- Four a year are needed for one combat robot: an upper and a lower one on each side, beside the wheel.
- Datum: the wheel axle; heights are from the robot's middle plane.
- Behind: the front face of a corner post, 25.4 mm square, 19.05 mm behind the axle.
- Ahead: a rail of the same section continues at 11.25° toward the middle plane. The outer faces meet 50.8 mm ahead of the axle.
- A motor seat lies against the inner face, 12.7 mm from the middle plane. The cover lies on the outer face at 38.1 mm, held by an M5 screw 6.35 mm behind the axle.
- An M4 cap screw with a 7 mm head runs sideways at the axle, 25.4 mm from the middle plane. It pulls inward on this part through a 3 mm pad under its head, and is fitted from outside.
- Load: 1,300 N inward from that screw in a side ram.

This short beam spans from the post to the bend and takes the screw's pull between them. Welding and low mass point to thin steel tube: S355, 25.4 mm square with a 0.9 mm wall, which fills the height between seat and cover.

The rear end is sawn square for the post. The front is mitred at half the slope, 5.6°, so that both rails show the same section at the joint. The outer face is 69.85 mm long and the inner face 2.5 mm shorter.

An 8 mm hole crosses both side walls at the axle. It lets the 7 mm screw head in from outside, and the pad bridges the hole in the inboard wall. As a simple beam the rail sees 18 N m there, or about 36 MPa with the holes taken off.

The cover's M5 thread is a rivet nut in a 7 mm hole, countersunk to 8 mm so that the cover lies flat.

The model, in FreeCAD:

```python
"""Level rail. A thrust screw passes through it, with its head inside.

y = 0 is at the axle; z = 0 is the middle of the tube, 25.4 mm from the robot's middle plane, and the cover's side is up.
"""

import math
import FreeCAD as App
import Part
from FreeCAD import Vector

REAR = 44.45  # rear face of the corner post, behind the axle
BEND = 50.8  # start of the wedge, ahead of the axle
SLOPE = 11.25  # of each wedge face
TUBE = 25.4
WALL = 0.9
TUBE_CORNER = 1.5
REAR_INSIDE = TUBE - REAR
MITRE = TUBE * math.tan(math.radians(SLOPE / 2))
SIDE_SCREW_Y = -6.35
RIVET_HOLE = 7
RIVET_HEAD = 8
THRUST_ACCESS = 8


def rounded_bar(width, height, corner, start, end):
    """A bar along y, with its long edges rounded."""
    bar = Part.makeBox(width, end - start, height, Vector(-width / 2, start, -height / 2))
    return bar.makeFillet(corner, [e for e in bar.Edges if e.BoundBox.YLength > 1])


def tube(start, end, width=TUBE, height=TUBE):
    outside = rounded_bar(width, height, TUBE_CORNER, start, end)
    inside = rounded_bar(width - 2 * WALL, height - 2 * WALL, TUBE_CORNER - WALL, start, end)
    return outside.cut(inside)


def rivet_hole():
    """The cutter for a countersunk rivet nut hole through one wall of a tube."""
    sink = (RIVET_HEAD - RIVET_HOLE) / 2
    hole = Part.makeCylinder(RIVET_HOLE / 2, 2 * WALL, Vector(0, 0, -2 * WALL))
    head = Part.makeCone(RIVET_HOLE / 2, RIVET_HEAD / 2, sink, Vector(0, 0, -sink))
    return hole.fuse(head)


rail = tube(REAR_INSIDE, BEND + MITRE)

# The mitre passes through the tube's upper edge at BEND and leans back below it
beyond_mitre = Part.Face(Part.makePolygon([
    Vector(-TUBE, BEND + MITRE / 2, TUBE),
    Vector(-TUBE, BEND - 3 * MITRE / 2, -TUBE),
    Vector(-TUBE, BEND + TUBE, -TUBE),
    Vector(-TUBE, BEND + TUBE, TUBE),
    Vector(-TUBE, BEND + MITRE / 2, TUBE),
])).extrude(Vector(2 * TUBE, 0, 0))
rail = rail.cut(beyond_mitre)

rail = rail.cut(rivet_hole().translated(Vector(0, SIDE_SCREW_Y, TUBE / 2)))
rail = rail.cut(Part.makeCylinder(THRUST_ACCESS / 2, 2 * TUBE, Vector(-TUBE, 0, 0), Vector(1, 0, 0)))

result = rail.removeSplitter()
Part.show(result)
```
